Four times in each glass door, a hollow plastic frame is mitred at a corner. One part, the same for all four, must join the two profiles; on the hinge side it also holds the hinge's bush. 80,000 a year. Datum: the hinge axis and the door's outer edge.

- Door corner 11.5 beyond the axis. Chamber in both profiles: from 2.5 to 25 in from the edge and 29.5 wide, but between 11 and 21 in the gasket's groove narrows it to 23.9, centred on the axis.
- Bush: 11 mm, slightly tapered, its end 14 in from the edge.
- At one corner a 3 mm steel bar lies on the chamber's floor, from 9.5 inward of the axis. Two M5 screw tips stand 0.5 above it, 18 and 50 from the axis.
- Glued in. The door weighs about 13 kg, which gives 50 N sideways at each hinge pin.
- Room temperature outside, 5 °C inside.

To serve all four corners, the key is symmetrical about the plane of the hinge axis, so turning it over gives the other hand. One mould makes them all.

It is an L in ABS, which glues well to the frame. One leg is 70 long and the other 55 high, and both are 23.6 thick, 0.15 clear on each side where the chamber is narrow. On the gasket's side, glue therefore holds them only on the groove's 10 mm strip. The long leg is raised 3 mm to pass over the steel bar, and only a short foot round the axis reaches the chamber's floor. Two 6 mm holes clear the screw tips.

The bush sits in a bore that tapers from 11 mm as the bush does, in a 15 mm boss. At 50 N it bears with about 0.4 MPa.

Solid legs would sink and warp in the mould, so both are cored from above to walls of 2.8 mm at the cores' floor, with draft. The draft thins the 55 mm leg's walls to as little as 1.1 at its top, which ABS still fills. Round the bush, foot and floor together are 5.8 thick and may sink, so the bore needs gauging on the first mouldings.

The part in CadQuery (millimetres):

```python
"""Corner key.

The z axis is the hinge axis, and x points out to the door's corner.
z = 0 is the foot's underside, 2.6 in from the door's outer edge.
"""

import cadquery as cq

SHEET = 0.5
DOOR_W = 595
PIVOT = (286, -28.5)
WALL = 2
BUSH_D = 11
STOP_SCREWS = (-18, -50)
STOP_BAR = (170, 29.2, 3)

BAR_END = -9.5
KEY_W, KEY_T, KEY_L, KEY_EDGE = 22.2, 23.6, 70, DOOR_W / 2 - PIVOT[0] - SHEET - WALL - 0.1


def rounded_prism(x, z, length, width, radius, height, taper):
    """A tapered block with rounded corners, centred on (x, 0) and standing on z."""
    profile = cq.Sketch().rect(length, width).vertices().fillet(radius)
    return cq.Workplane("XY", origin=(x, 0, z)).placeSketch(profile).extrude(height, taper=taper)


def bush_seat():
    """The key's bore, which tapers as the bush does."""
    return cq.Workplane(obj=cq.Solid.makeCone(BUSH_D / 2, BUSH_D / 2 - 0.11, 12))


step = STOP_BAR[2]
key = cq.Workplane("XY", origin=(BAR_END + 0.5, 1.5 - KEY_T / 2, 0)).box(
    KEY_EDGE - BAR_END - 0.5, KEY_T - 3, step, centered=False
)
for length, height in ((KEY_L, KEY_W), (KEY_W, 55)):
    key = key.union(rounded_prism(KEY_EDGE - length / 2, step, length, KEY_T, 1.5, height - step, 0.55))
for x, length in ((KEY_EDGE - KEY_W / 2, KEY_W - 5.6), (KEY_EDGE - (KEY_L + KEY_W - 2.8) / 2, KEY_L - KEY_W - 2.8)):
    key = key.cut(rounded_prism(x, step + 2.8, length, KEY_T - 5.6, 1, 55, -1))
key = key.union(cq.Workplane("XY", origin=(0, 0, step)).circle(7.5).extrude(9, taper=1))
key = key.cut(bush_seat())
key = key.cut(cq.Workplane("XY").pushPoints([(x, 0) for x in STOP_SCREWS]).circle(6 / 2).extrude(7))

result = key
```
